This is the left side of a bench coater's case, which carries up to 60 kg and is never taken apart. Places are (y,z) in mm: y back from the chamber axis, z up from the bench.

- Steel floor: underside at z 28. Steel top sheet: underside at z 288.
- Front sheet, 2 mm: its outside runs (-255,290), (-336,107), (-291,28), with the upper two corners rounded to 18 mm.
- Removable back panel: seats at y 223, with M4 screws 15 mm in from the wall's outer face at z 55, 160 and 265.
- Flush service hatch: corners (62,266), (-209,266), (-268,134), (-226,62), (62,62), all rounded to 5 mm. It screws to a steel frame that is spot welded behind the opening.
- Fan inside, 80 mm: centre (138,220), M3 screws on a 71.5 mm square, flush outside. Fingers must stay out.
- Unions with 14 mm threads: (190,191), (185,153), (157,152), (116,152), (83,152). The first two are metal and carry the cathodes' cooling water; toothed washers, 20 mm across, earth them to the wall's inner face.
- Vacuum manifold: 27 mm bosses pass through at (91,91) and (155,91).
- Thirty a year.

The wall has to close one side of the case, help to carry it and hold a row of ports. At thirty a year no press tool pays, so I laser cut it from 2 mm DC01, bend it once and weld it to its steel neighbours. Powder coating follows, with a 20 mm land masked on the inner face round each of the two water unions' holes, so that their toothed washers earth them on bare steel.

The rear edge folds inward by 24 mm. That flange stiffens the edge and gives the back panel its seat. Two millimetres of sheet would hold under three turns of M4, so the flange has 5.4 mm holes for clinch nuts.

The countersinks for the fan's M3 screws are 1.7 mm deep, more than 1.5 mm sheet offers. Its grille is three rings of arc slots 3.5 mm wide, too narrow for a finger, with 3.5 mm webs between their ends.

The hatch opening leaves a 0.6 mm gap all round. The manifold's bosses get 27.6 mm holes, so they pass without touching the paint, and the unions get 14.5 mm.

The part in OpenSCAD (millimetres):

```openscad
// Left wall.

$fn = 96;

CLEAR = 3.4;  // M3
CLINCH = 5.4;  // hole for M4 self-clinching nuts
CASE_W = 510;
CASE_BACK = 225;
CASE_FLOOR = 28;
CASE_TOP = 290;
BROW_Y = -255;
SLOPE = 24;  // the front leans back, the chin under it forward
SLOPE_L = 200;
CHIN = 30;
CASE_R = 18;
SHEET = 2;
BEND_R = 2;
NOSE = [BROW_Y - SLOPE_L * sin(SLOPE), CASE_TOP - SLOPE_L * cos(SLOPE)];
CHIN_Y = NOSE[0] + (NOSE[1] - CASE_FLOOR) * tan(CHIN);
INNER_BACK = CASE_BACK - SHEET;
UNDER_TOP = CASE_TOP - SHEET;
BACK_FLANGE = 24;
BACK_SCREWS = [for (z = [55, 160, 265]) [-240, z]];
HATCH_BACK = 62;
HATCH_TOP = 266;
HATCH_BOTTOM = 62;
HATCH_NOSE = [-268, 134];
HATCH_R = 5;
HATCH_GAP = 0.6;
FAN_AT = [138, 220];
FAN_PITCH = 71.5;
GRILLE = [[37.5, 3, 90], [30, 3, 30], [22.5, 4, 90]];  // radius, arcs, first web
GRILLE_SLOT = 3.5;
GRILLE_WEB = 3.5;
WATER_OUT = [190, 191];
WATER_IN = [185, 153];
GAS_PORTS = [[157, 152], [116, 152], [83, 152]];  // argon, reactive gas, vent
BULKHEAD = 14;
VALVE_AT = [91, 91];
SERVICE_PORT = [155, 91];
PORT_BOSS = 27;
eps = 0.01;

function polar(radius, angle, centre = [0, 0]) = centre + radius * [cos(angle), sin(angle)];

function corners(width, height, centre = [0, 0]) =
    [for (s = [[-1, -1], [1, -1], [1, 1], [-1, 1]]) centre + [s[0] * width / 2, s[1] * height / 2]];

// The arc that rounds corner b between its neighbours a and c.
function corner_arc(a, b, c, radius) =
    let (
        u = (a - b) / norm(a - b),
        v = (c - b) / norm(c - b),
        half = acos(u * v) / 2,
        centre = b + (u + v) / norm(u + v) * radius / sin(half),
        from = b + u * radius / tan(half) - centre,
        start = atan2(from[1], from[0]),
        turn = sign(u[1] * v[0] - u[0] * v[1]) * (180 - 2 * half),
        n = ceil($fn * abs(turn) / 360)
    )
    [for (i = [0:n]) polar(radius, start + turn * i / n, centre)];

// A polygon; a third number rounds that corner.
module outline(points) {
    n = len(points);
    plain = [for (p = points) [p[0], p[1]]];
    polygon([for (i = [0:n - 1])
        each len(points[i]) == 3
            ? corner_arc(plain[(i + n - 1) % n], plain[i], plain[(i + 1) % n], points[i][2])
            : [plain[i]]]);
}

function rounded(points, radius) = [for (p = points) [p[0], p[1], radius]];

// Extrudes a (y, z) profile along x.
module across(from, to) {
    rotate([90, 0, 90])
        translate([0, 0, from])
            linear_extrude(to - from)
                children();
}

// For ISO 10642 screws, sunk from z = 0 upwards.
module countersink(d, depth) {
    head_r = 1.12 * d;
    translate([0, 0, -eps]) {
        cylinder(h = depth + 2 * eps, d = CLEAR);
        cylinder(h = head_r + eps, r1 = head_r + eps, r2 = 0);
    }
}

// Brow, nose and foot of the case's side outline as (y, z), so far inside the skin.
function front_line(inset) = [
    [BROW_Y + inset * tan((90 - SLOPE) / 2), CASE_TOP - inset, CASE_R - inset],
    concat(polar(inset / cos((SLOPE + CHIN) / 2), (CHIN - SLOPE) / 2, NOSE), [CASE_R - inset]),
    polar(inset, CHIN, [CHIN_Y, CASE_FLOOR])
];

// The hatch's five corners as (y, z), so far inside its edge; its front follows the case's.
function hatch_line(inset) =
    let (
        nose = polar(inset / cos((SLOPE + CHIN) / 2), (CHIN - SLOPE) / 2, HATCH_NOSE),
        y = nose[0],
        z = nose[1],
        back = HATCH_BACK - inset,
        top = HATCH_TOP - inset,
        bottom = HATCH_BOTTOM + inset
    )
    [[back, top], [y + (top - z) * tan(SLOPE), top], [y, z],
     [y + (z - bottom) * tan(CHIN), bottom], [back, bottom]];

// The left wall before its ports are cut: outer face on x = 0, rear flange folded inward.
module side_wall() {
    front = front_line(SHEET);
    foot = front[2];
    toe = [foot[0] + (foot[1] - CASE_FLOOR) * tan(CHIN), CASE_FLOOR];
    fold = [[0, NOSE[0]], [0, INNER_BACK, BEND_R + SHEET], [BACK_FLANGE, INNER_BACK],
            [BACK_FLANGE, INNER_BACK - SHEET], [SHEET, INNER_BACK - SHEET, BEND_R], [SHEET, NOSE[0]]];
    difference() {
        intersection() {
            linear_extrude(CASE_TOP)
                outline(fold);
            across(-eps, BACK_FLANGE + eps)
                outline([[CASE_BACK, UNDER_TOP], front[0], front[1], toe, [CASE_BACK, CASE_FLOOR]]);
        }
        across(-eps, SHEET + eps)
            outline(rounded(hatch_line(-HATCH_GAP), HATCH_R + HATCH_GAP));
        for (p = BACK_SCREWS)  // for clinch nuts
            translate([p[0] + CASE_W / 2, INNER_BACK + eps, p[1]])
                rotate([90, 0, 0])
                    cylinder(h = SHEET + 2 * eps, d = CLINCH);
    }
}

// A slot with round ends along an arc about the origin.
module slot_arc(radius, start, sweep, width) {
    end = start + sweep;
    n = ceil($fn * sweep / 360);
    m = $fn / 2;
    polygon(concat(
        [for (i = [0:n]) polar(radius + width / 2, start + sweep * i / n)],
        [for (i = [1:m - 1]) polar(width / 2, end + 180 * i / m, polar(radius, end))],
        [for (i = [0:n]) polar(radius - width / 2, end - sweep * i / n)],
        [for (i = [1:m - 1]) polar(width / 2, start + 180 + 180 * i / m, polar(radius, start))]
    ));
}

module grille() {
    for (ring = GRILLE) {
        radius = ring[0];
        count = ring[1];
        gap = (GRILLE_WEB + GRILLE_SLOT) / radius * 180 / PI;
        for (k = [0:count - 1])
            slot_arc(radius, ring[2] + k * 360 / count + gap / 2, 360 / count - gap, GRILLE_SLOT);
    }
}

difference() {
    side_wall();
    across(-eps, SHEET + eps) {
        translate(FAN_AT)
            grille();
        for (p = concat([WATER_OUT, WATER_IN], GAS_PORTS))
            translate(p)
                circle(BULKHEAD / 2 + 0.25);
        for (p = [VALVE_AT, SERVICE_PORT])
            translate(p)
                circle(PORT_BOSS / 2 + 0.3);
    }
    for (p = corners(FAN_PITCH, FAN_PITCH, FAN_AT))
        translate([0, p[0], p[1]])
            rotate([90, 0, 90])
                countersink(3, SHEET);
}
```
